The cuff of a right-hand exercise glove holds it on the wrist and carries its air parts. Datum on the back of the hand: x toward the little finger, y toward the fingertips.

- Wrist 55 mm wide, 30 mm thick; closed and adjusted with the other hand.
- Joins the finger backs along (-39, 57.5), (-28, 59), (-19.5, 55.5), (-11, 52.5), (-2, 52.5), (5, 56), (13, 58.5), (25.5, 55), (31, 52.5), (42, 49).
- The thumb's flank drops 50° about a line from (-31, -24), leaning 20° to the thumb. Its seam crosses 77.5 mm along that line, 2.8 to 22 mm out.
- Bellows holders at (-30.5, 53.5), (15, 52.5), (32.5, 46.5), turned 8, -15, -17°; on the flank at (-10.5, 45.5), turned -7°. Each has 3 mm pegs at ±3 mm, in rows 0 and 6 mm behind.
- Single rows on the flank at (-9.7, 59) and (-10.5, 72.5), turned 0 and 7°.
- Air case on a 30 mm pad at (-9, 0); 50 N hose tug; 6 mm driver access at (-27, -1).
- 20,000 a year.

The cuff must fit different wrists and give the bellows a firm base. I cut it in one piece from 2 mm foam fabric with a loop face, so there is no seam between the air case, the holders and the closure. Hook tape then grips anywhere on it, which makes the fit adjustable.

The die punches the twenty 3 mm peg holes and the 6 mm driver hole in the same stroke, so their positions don't depend on the sewer. The front edge follows the given seam line.

The cloth is then wrapped. It folds 50° down the thumb's flank at 4 mm inside radius and turns round the wrist from both sides. The inner flap runs 34 mm under the palm side. The outer one reaches 51 mm over it, with 0.5 mm between them for hook tape. That leaves 31.5 mm of depth at the inner flap for the 30 mm wrist.

The part in CadQuery (millimetres):

```python
"""Wrist band."""

import math
import cadquery as cq

CLOTH = 2
THUMB_ROLL, THUMB_FOLD_R = 50, 4
FOLD = cq.Location((-31, -24, 0), (0, 0, 1), 20)  # y runs along the fold between the back and the thumb's flank
FLANK = FOLD * cq.Location((0, 0, 0), (0, 1, 0), -THUMB_ROLL)
FOLD_TANGENT = (THUMB_FOLD_R + CLOTH) * math.tan(math.radians(THUMB_ROLL / 2))
PITCH = 13.5  # from clip to clip
BOW = 7  # by which a fold group gives sideways where its digit curves
# The digits with holders on the cuff; bows lie between those holders
DIGITS = {
    "Thumb": dict(plane=FLANK, base=(-10.5, 45.5), heading=-7, bows=(1, 1)),
    "Index": dict(plane=cq.Location(), base=(-30.5, 53.5), heading=8, bows=()),
    "Ring": dict(plane=cq.Location(), base=(15, 52.5), heading=-15, bows=()),
    "Little": dict(plane=cq.Location(), base=(32.5, 46.5), heading=-17, bows=()),
}
PEG_D = 3
PEG_PITCH = 6
CASE_SCREWS, DRIVER_HOLE_D = ((-27, -1), (27, -1)), 6  # the driver reaches the first through the cuff
CUFF_DEPTH, CUFF_FLANK, RELIEF = 38, 5, 3
CUFF_LEFT = (2, 31, 77.5)  # along the fold: wrist edge, end of the wrap, top
WRAP = cq.Location((2.5, -19, 0), (0, 0, 1), -15)  # y runs along the line where the cuff turns round the little finger's side
WRAP_L = 52
CUFF_SEAMS = {"Index": [(-39, 57.5), (-28, 59), (-19.5, 55.5)], "Middle": [(-11, 52.5), (-2, 52.5), (5, 56)], "Ring": [(13, 58.5), (25.5, 55)], "Little": [(31, 52.5), (42, 49)]}
CUFF_TOP = [point for points in CUFF_SEAMS.values() for point in points]
HOOK_T = 0.5


def xy(place, x=0, y=0):
    return (place * cq.Location((x, y, 0))).toTuple()[0][:2]


def stations(digit):
    """Collar and clips on the cuff in the digit's plane, each square to the bellows there."""
    x, y = DIGITS[digit]["base"]
    places = [cq.Location((x, y, 0), (0, 0, 1), DIGITS[digit]["heading"])]
    for bow in DIGITS[digit]["bows"]:
        half = cq.Location((0, 0, 0), (0, 0, 1), bow * BOW / 2)
        places.append(places[-1] * half * cq.Location((0, PITCH, 0)) * half)
    return places


def plates(digit):
    """The places of the backing plates. A clip has one, the collar has two."""
    places = stations(digit)
    return [places[0] * cq.Location((0, -PEG_PITCH, 0)), *places]


def peg_holes(digit):
    """Where the cuff is punched, in the digit's plane."""
    return [xy(place, side * PEG_PITCH / 2) for place in plates(digit) for side in (-1, 1)]


def bend(place, x, start, length, side, angle, radius):
    """Cloth that turns down from the plane of place, towards +x or -x by side, about a line along y."""
    outer = radius + CLOTH

    def on(r, degrees):
        a = math.radians(degrees)
        return side * r * math.sin(a), r * math.cos(a) - outer

    across = cq.Plane(place * cq.Location((x, start, 0), (1, 0, 0), 90))
    return (
        cq.Workplane(across)
        .moveTo(0, 0)
        .threePointArc(on(outer, angle / 2), on(outer, angle))
        .lineTo(*on(radius, angle))
        .threePointArc(on(radius, angle / 2), on(radius, 0))
        .close()
        .extrude(-length)
    )


def panel(place, outline):
    """A flat stretch of cloth under the plane of place."""
    return cq.Workplane(cq.Plane(place)).polyline(outline).close().extrude(-CLOTH)


THUMB_SEAM = [(-22, CUFF_LEFT[2]), (-FOLD_TANGENT, CUFF_LEFT[2])]
LEFT_R = (CUFF_DEPTH - CLOTH - HOOK_T - CUFF_FLANK * math.sin(math.radians(THUMB_ROLL))) / (1 + math.cos(math.radians(THUMB_ROLL))) - CLOTH
RIGHT_R = CUFF_DEPTH / 2 - CLOTH
LEFT_END = (LEFT_R + CLOTH) * math.sin(math.radians(THUMB_ROLL)) - CUFF_FLANK * math.cos(math.radians(THUMB_ROLL))
CUFF_BACK = [xy(FOLD, FOLD_TANGENT, CUFF_LEFT[0]), (-4, -22), xy(WRAP, 0, -RELIEF), xy(WRAP, 0, WRAP_L + RELIEF), (37, 34.5), (41, 41), *CUFF_TOP[::-1], xy(FOLD, FOLD_TANGENT, CUFF_LEFT[2])]
CUFF_LOBE = [(-FOLD_TANGENT, CUFF_LEFT[0]), *THUMB_SEAM[::-1], (-19.5, 36), (-17.5, CUFF_LEFT[1] + RELIEF), (-CUFF_FLANK, CUFF_LEFT[1] + RELIEF), (-CUFF_FLANK, CUFF_LEFT[0])]
INNER_FLAP = [(LEFT_END, CUFF_LEFT[0]), (LEFT_END + 16, CUFF_LEFT[0] - 4), (LEFT_END + 34, CUFF_LEFT[1] - 2), (LEFT_END, CUFF_LEFT[1])]
OUTER_FLAP = [(0, 0), (0, WRAP_L), (-36, 45), (-46, 39), (-51, 28), (-49, 14), (-43, 3), (-33, -2), (-20, -2)]

band = (
    panel(cq.Location(), CUFF_BACK)
    # The bend between the back and the thumb's flank
    .union(bend(FOLD, FOLD_TANGENT, CUFF_LEFT[0], CUFF_LEFT[2] - CUFF_LEFT[0], -1, THUMB_ROLL, THUMB_FOLD_R))
    .union(panel(FLANK, CUFF_LOBE))
    .union(bend(FLANK, -CUFF_FLANK, CUFF_LEFT[0], CUFF_LEFT[1] - CUFF_LEFT[0], -1, 180 - THUMB_ROLL, LEFT_R))
    .union(panel(FOLD * cq.Location((0, 0, 2 * CLOTH + HOOK_T - CUFF_DEPTH)), INNER_FLAP))
    .union(bend(WRAP, 0, 0, WRAP_L, 1, 180, RIGHT_R))
    .union(panel(WRAP * cq.Location((0, 0, CLOTH - CUFF_DEPTH)), OUTER_FLAP))
)
band = band.cut(cq.Workplane("XY").pushPoints([CASE_SCREWS[0]]).circle(DRIVER_HOLE_D / 2).extrude(1.5 * CLOTH, both=True))
for digit in DIGITS:
    pegs = cq.Workplane(cq.Plane(DIGITS[digit]["plane"])).pushPoints(peg_holes(digit)).circle(PEG_D / 2).extrude(-CLOTH)
    band = band.cut(pegs)

result = band
```
